A 750 W servo motor needs 50,000 of these a year to carry its rotor and drive the machine. Distances count rearward from the mounting face. The machine takes a plain 16 h6 end over its outer 30 mm, ending at -40, and loads it with 392 N radially at -20, 147 N along the axis and 7.16 N m. Ball bearings sit at 2.5 to 16.5 (bore 20) and 81.5 to 92.5 (bore 15); the front one passes thrust from a shoulder behind it. The front opening is 22.5 mm wide. A laminated core with a 22 mm bore and a key 2.9 wide and 1 high lies at 28 to 70, with a 2 mm ring at each end. An encoder hub with a 1:10 taper, 9 mm at 95, is held by an M3 screw, and its bore ends at 102.6.

Bending reaches 392 x 29.5 / 785 = 15 MPa under the front bearing, and about as much at the step to the 16 mm end. That end also sees 9 MPa of shear from peak torque. C45 carries that easily, so ground seats matter more than strength. The shaft is turned from bar from both ends, then ground between centres.

The largest diameter, 26 mm, stops the front bearing on one side and the first ring on the other. Behind it each seat is smaller than the one before: 21.96 for the core, 19 at the neck, 15.01 for the rear bearing, 12, then the taper. So core, rings and rear bearing all go on from the rear.

Both bearing seats are ground to m5, and end in undercuts 0.25 mm deep so that the rings reach their shoulders. The keyway is 3 mm wide and 1.2 deep, and runs out at the rear of the core's seat. A 1 mm radius eases the step at the 16 mm end.

CAD program (build123d, mm):

```python
"""Shaft. z = 0 lies in the mounting face."""

import math
from build123d import *

PITCH = {2: 0.4, 2.5: 0.45, 3: 0.5, 4: 0.7}
HUB_THREAD = 7
STOCK = 0.5
FRONT_BEARING, FRONT_BEARING_AT = (20, 7.9, 47, 14), 2.5  # bore, ball, outside, width
REAR_BEARING, REAR_BEARING_AT = (15, 6, 35, 11), 81.5
BEARING_FIT = 0.01
RETAINER_AT = FRONT_BEARING_AT + FRONT_BEARING[3]
WAVE_AT = REAR_BEARING_AT + REAR_BEARING[3]
SHAFT_D, SHAFT_OUT, COLLAR_OUT, ROOT_R, TIP_CHAMFER = 16, 40, 4.5, 1, 0.5
CENTRE_DRILL, CENTRE_CONE, CENTRE_DEEP = 3.15, 6.7, 7  # DIN 332 A centre hole
SHOULDER_D, CORE_SEAT_D, NECK_D, TAIL_D = 26, 21.96, 19, 12
CORE_SEAT_END, TAIL_END, SHAFT_END, TAIL_CONE = 74, 95, 102.3, 4
TAPER_D, TAPER = 9, 1 / 10  # centres and drives the encoder's hub without play
KEYWAY_W, KEYWAY_DEEP, UNDERCUT_W, UNDERCUT_DEEP = 3, 1.2, 1.5, 0.25
STACK_AT = 28
RING_T = 2
UNDER = (Align.CENTER, Align.CENTER, Align.MAX)


def lean(height, angle):
    return height * math.tan(math.radians(angle))


def half_section(points):
    """The sketch of a turned shape, from (radius, z) or (radius, z, corner radius)."""
    with BuildSketch(Plane.XZ) as section:
        Polygon(*[p[:2] for p in points], align=None)
        for r, z, corner in (p for p in points if len(p) > 2):
            fillet(section.vertices().sort_by_distance((r, z, 0))[0], corner)
    return section.sketch


def drill_depth(size, thread):
    return thread + 2 * PITCH[size]


def tapped_hole(size, thread):
    """A blind tapped hole down from z = 0, with the drill's point."""
    core, deep = (size - PITCH[size]) / 2, drill_depth(size, thread)
    with BuildPart() as hole:
        revolve(half_section([(0, 0), (size / 2, 0), (size / 2, -thread), (core, -thread), (core, -deep), (0, -deep - lean(core, 20))]), Axis.Z)
    return hole.part


def taper_r(z):
    return (TAPER_D - TAPER * (z - TAIL_END)) / 2


def shaft_profile():
    """The shaft from tip to tail as (radius, z); each bearing seat ends in an undercut."""
    out, front, shoulder, core = SHAFT_D / 2, (FRONT_BEARING[0] + BEARING_FIT) / 2, SHOULDER_D / 2, CORE_SEAT_D / 2
    neck, rear, tail = NECK_D / 2, (REAR_BEARING[0] + BEARING_FIT) / 2, TAIL_D / 2

    def undercut(r, z, way):
        return [(r - UNDERCUT_DEEP, z), (r - UNDERCUT_DEEP, z + way * UNDERCUT_W), (r, z + way * UNDERCUT_W)][::way]

    def step_down(r, z):
        return [(r, z - STOCK), (r - STOCK, z)]

    return [(out - TIP_CHAMFER, -SHAFT_OUT), (out, TIP_CHAMFER - SHAFT_OUT), (out, -COLLAR_OUT, ROOT_R),
            (front - TIP_CHAMFER, -COLLAR_OUT), (front, TIP_CHAMFER - COLLAR_OUT), *undercut(front, RETAINER_AT, -1),
            (shoulder, RETAINER_AT), (shoulder, STACK_AT - RING_T), (core, STACK_AT - RING_T), *step_down(core, CORE_SEAT_END),
            (neck, CORE_SEAT_END), (neck, REAR_BEARING_AT), *undercut(rear, REAR_BEARING_AT, 1), *step_down(rear, WAVE_AT + 1),
            (tail, WAVE_AT + 1), (tail, TAIL_END), (taper_r(TAIL_END), TAIL_END), *step_down(taper_r(SHAFT_END - STOCK), SHAFT_END)]


drill, cone = CENTRE_DRILL / 2, CENTRE_CONE / 2
centre = [(0, -SHAFT_OUT + CENTRE_DEEP + lean(drill, 20)), (drill, -SHAFT_OUT + CENTRE_DEEP), (drill, -SHAFT_OUT + lean(cone - drill, 60)), (cone, -SHAFT_OUT)]
with BuildPart() as shaft:
    revolve(half_section([*centre, *shaft_profile(), (0, SHAFT_END)]), Axis.Z)
    with BuildSketch(Plane.YZ.offset(CORE_SEAT_D / 2 - KEYWAY_DEEP)):
        with Locations((0, (STACK_AT + CORE_SEAT_END + KEYWAY_W) / 2)):
            SlotCenterToCenter(CORE_SEAT_END + KEYWAY_W - STACK_AT, KEYWAY_W, rotation=90)
    extrude(amount=2 * KEYWAY_DEEP, mode=Mode.SUBTRACT)
    with Locations((0, 0, SHAFT_END)):
        add(tapped_hole(3, HUB_THREAD), mode=Mode.SUBTRACT)
        Cone(0, TAIL_CONE / 2, lean(TAIL_CONE / 2, 60), align=UNDER, mode=Mode.SUBTRACT)

result = shaft.part
```
